- Driven wheel of a toy car that runs on smooth floors indoors, and a gear in the kit's other models.
- As a gear it is module 1 and meshes with a 40-tooth wheel at 50 mm.
- It sits on a cross axle, 7.6 mm across with 1.8 mm ribs. Measured from the car's middle, the axle ends at 32.5 mm, and a 5.4 mm ring on it stops the wheel at 25.95 mm.
- The car's side frame ends at 25 mm; nothing may stand out beyond 40 mm.
- The axle needs at least 30 mm of height above the floor.
- Loads: 45 N down when a child leans on the car, and up to 0.04 N m of drive.
- A child pushes it on and pulls it off by hand; it mustn't drop off in play.
- Other pieces plug into 8 mm holes.
- 100,000 a year.

Meshing with 40 teeth at 50 mm leaves no choice: 60 teeth, 62 mm across. That lifts the axle 31 mm.

Acetal suits both the teeth and a hub that has to spring. The cross bore has 0.1 mm of play over most of its length and grips only at a neck, where the slots narrow to 1.7 mm on the 1.8 mm ribs. The slots run on outward and part the hub's end into four fingers, so the neck opens as the axle enters. A flared mouth guides it. The estimated push is 16 to 28 N, still to be tested.

The hub stands 1.6 mm out toward the car and meets the axle's ring, which keeps the teeth 2.6 mm from the frame.

The teeth are straight for 3.2 mm, then run over a bevel onto the outer face. Behind them a 1.4 mm web rises in a low dome to the hub, which gives the bore 7 mm of length without a thick disc. Five 8 mm holes lie 20 mm from the centre; one is fluted.

CAD program (CadQuery, mm):

```python
"""Rear wheel. z runs outward from the teeth's inner face, which lies 27.6 mm from the car's middle."""

import math
import cadquery as cq

GRID = 10
DRAFT = 0.6
HOLE = 8
CROSS, CROSS_RIB = 7.6, 1.8  # the kit's cross axle
CROSS_PLAY, CROSS_GRIP, CROSS_LEAD = 0.1, 0.1, 0.3  # a wheel's bore has play, and grips only by a neck on the four sprung fingers of its hub
CROSS_NECK = (0.6, 1.2, 1.8)  # from the hub's end: where the neck begins, ends and has run out
WHEEL_MODULE = 1
REAR_TEETH = 60
REAR_RADIUS = WHEEL_MODULE * (REAR_TEETH / 2 + 1)
WHEEL_WIDE = 7.4
REAR_HUB_PROUD = 1.6
TREAD = 3.2  # the straight part of the teeth
TREAD_ROOT = 3.1  # tooth depth where the bevel begins
FACE_TIP, FACE_ROOT = 2.6, 5.3  # the teeth on the outer face, inward from the tip circle
FACE_TOOTH = (1.1, 1.0, 0.7)  # their width at root, middle and tip
RIM_INSIDE, RIM_OUTSIDE = 3.7, 7.5  # the rim's bore on each face, inward from the tip circle; the outer one lies another 0.5 in
SOCKET = 10
REAR_WEB, REAR_STEP, REAR_DOME, REAR_WEB_THICK, REAR_HUB = 2.4, 4.2, 5.4, 1.4, 13
REAR_SOCKETS, REAR_SOCKET_RADIUS = (0, 45, 135, 225, 315), 20
REAR_SLOT, REAR_POCKET_WALL, REAR_NOTCH = 10.6, 0.9, 5
REAR_FINGER_ROOT, REAR_POCKET_FLOOR = 2, -0.4
FLUTES, FLUTE = 12, 0.9


def level(z):
    return cq.Workplane("XY", origin=(0, 0, z))


def polar(radius, angle):
    return radius * math.cos(angle), radius * math.sin(angle)


def cross(z, across, rib, height):
    return level(z).rect(across, rib).extrude(height).union(level(z).rect(rib, across).extrude(height))


def hub_bore(proud, long):
    """A wheel's cross bore from the end of its hub: a flared mouth, the neck, then play."""
    neck, free = (CROSS_RIB - CROSS_GRIP) / 2, (CROSS_RIB + CROSS_PLAY) / 2
    side = [(half, z - proud) for half, z in zip((free + CROSS_LEAD, neck, neck, free, free), (0, *CROSS_NECK, long))]
    slot = (
        cq.Workplane("XZ")
        .polyline(side + [(-x, z) for x, z in side[::-1]])
        .close()
        .extrude((CROSS + CROSS_PLAY) / 2, both=True)
    )
    return slot.union(slot.rotate((0, 0, 0), (0, 0, 1), 90))


def hub_slits(proud, root, reach):
    """The bore's slots run on outward, and part the hub into four fingers."""
    core = level(-proud).rect(CROSS - 0.4, CROSS - 0.4).extrude(proud + root)
    return cross(-proud, reach, CROSS_RIB + CROSS_PLAY, proud + root).cut(core)


def tooth_half(radius, teeth, module, backlash):
    """Half the angle that a 20 degree involute tooth fills at this radius."""
    pressure = math.radians(20)
    pitch = module * teeth / 2
    rolled = math.acos(min(1, pitch * math.cos(pressure) / radius))
    thick = module * math.pi / 2 - backlash
    return thick / (2 * pitch) + math.tan(pressure) - pressure - math.tan(rolled) + rolled


def toothed(z, teeth, flank):
    """A ring of teeth, the first along x. flank: (radius, half angle) at root, middle and tip."""
    ring = level(z)
    for k in range(teeth):
        middle = math.tau * k / teeth
        rise, fall = ([polar(radius, middle + side * half) for radius, half in flank] for side in (-1, 1))
        ring = ring.lineTo(*rise[0]) if k else ring.moveTo(*rise[0])
        ring = ring.threePointArc(rise[1], rise[2]).lineTo(*fall[2]).threePointArc(fall[1], fall[0])
    return ring.close().val()


def wheel_teeth(teeth, tip, back=0):
    """Straight teeth that run over a bevel onto the outer face."""
    def flank(depth):
        return [(radius, tooth_half(max(radius, tip - 2 * WHEEL_MODULE), teeth, WHEEL_MODULE, 0.12)) for radius in (tip - depth, tip - WHEEL_MODULE, tip)]

    face = [(radius, wide / 2 / radius) for radius, wide in zip((tip - FACE_ROOT, tip - (FACE_ROOT + FACE_TIP) / 2, tip - FACE_TIP), FACE_TOOTH)]
    sections = ((back, flank(2.25 * WHEEL_MODULE)), (TREAD, flank(TREAD_ROOT)), (WHEEL_WIDE, face))
    return cq.Workplane(obj=cq.Solid.makeLoft([toothed(z, teeth, points) for z, points in sections], True))


inner, outer = REAR_RADIUS - RIM_INSIDE, REAR_RADIUS - RIM_OUTSIDE - 0.5
hub, under = REAR_HUB / 2, REAR_WEB - REAR_WEB_THICK
sockets = [polar(REAR_SOCKET_RADIUS, math.radians(angle)) for angle in REAR_SOCKETS]

# the web rises to the hub in a low dome, level where it meets the hub
bend = math.atan2(REAR_DOME - REAR_WEB, outer - 2 - hub)
dome_radius = (outer - 2 - hub) / math.sin(2 * bend)
dome_x = hub + dome_radius * math.sin(bend)
dome_z = REAR_DOME - dome_radius * (1 - math.cos(bend))
front_dish = (
    cq.Workplane("XZ")
    .polyline([
        (outer - 2, REAR_WEB), (outer - 0.9, REAR_WEB), (outer - 0.8, REAR_STEP), (outer - 0.1, REAR_STEP),
        (outer, WHEEL_WIDE), (0, WHEEL_WIDE), (0, REAR_DOME), (hub, REAR_DOME),
    ])
    .threePointArc((dome_x, dome_z), (outer - 2, REAR_WEB))
    .close()
    .revolve(360, (0, 0, 0), (0, 1, 0))
)
# its hollow back and the groove under the rim
back_dish = (
    cq.Workplane("XZ")
    .polyline([
        (outer - 2, under), (outer + 0.7, under), (outer + 1.1, TREAD + 0.6), (inner - 1.3, TREAD + 0.6),
        (inner, 0), (hub - 0.05, 0), (hub, REAR_DOME - REAR_WEB_THICK),
    ])
    .threePointArc((dome_x, dome_z - REAR_WEB_THICK), (outer - 2, under))
    .close()
    .revolve(360, (0, 0, 0), (0, 1, 0))
)
wheel = wheel_teeth(REAR_TEETH, REAR_RADIUS).cut(front_dish).cut(back_dish)

wheel = wheel.union(level(0).circle((REAR_HUB - 0.1) / 2).extrude(-REAR_HUB_PROUD, taper=DRAFT))
for height in (WHEEL_WIDE - REAR_WEB, -REAR_WEB):
    wheel = wheel.union(level(REAR_WEB).pushPoints(sockets).circle((SOCKET + 0.2) / 2).extrude(height, taper=DRAFT))
wheel = wheel.cut(level(0).pushPoints(sockets).circle(HOLE / 2).extrude(WHEEL_WIDE))

flutes = (
    cq.Workplane("XY", origin=(*sockets[0], WHEEL_WIDE))
    .polarArray(HOLE / 2 - FLUTE / 4, 0, 360, FLUTES)
    .circle(FLUTE / 2)
    .extrude(-WHEEL_WIDE, taper=DRAFT)
)
notch = (
    level(WHEEL_WIDE)
    .center(0, outer - 1.4)
    .circle(REAR_NOTCH / 2)
    .extrude(REAR_STEP + 0.9 - WHEEL_WIDE, taper=DRAFT)
)
wheel = wheel.cut(flutes).cut(notch)

# four pockets around the walls of the cross bore
pocket_pitch = REAR_SLOT + CROSS_RIB + 2 * REAR_POCKET_WALL
quarters = (
    level(REAR_DOME)
    .rarray(pocket_pitch, pocket_pitch, 2, 2)
    .rect(REAR_SLOT, REAR_SLOT)
    .extrude(REAR_POCKET_FLOOR - REAR_DOME, taper=DRAFT)
)
pockets = (
    level(REAR_DOME)
    .circle(REAR_SLOT / 2)
    .extrude(REAR_POCKET_FLOOR - REAR_DOME, taper=DRAFT)
    .intersect(quarters)
)
wheel = (
    wheel.cut(pockets)
    .cut(cross(REAR_DOME, REAR_SLOT, CROSS_RIB + CROSS_PLAY, REAR_FINGER_ROOT - REAR_DOME))
    .cut(hub_bore(REAR_HUB_PROUD, GRID))
    .cut(hub_slits(REAR_HUB_PROUD, REAR_FINGER_ROOT, REAR_HUB + 0.4))
)

result = wheel
```
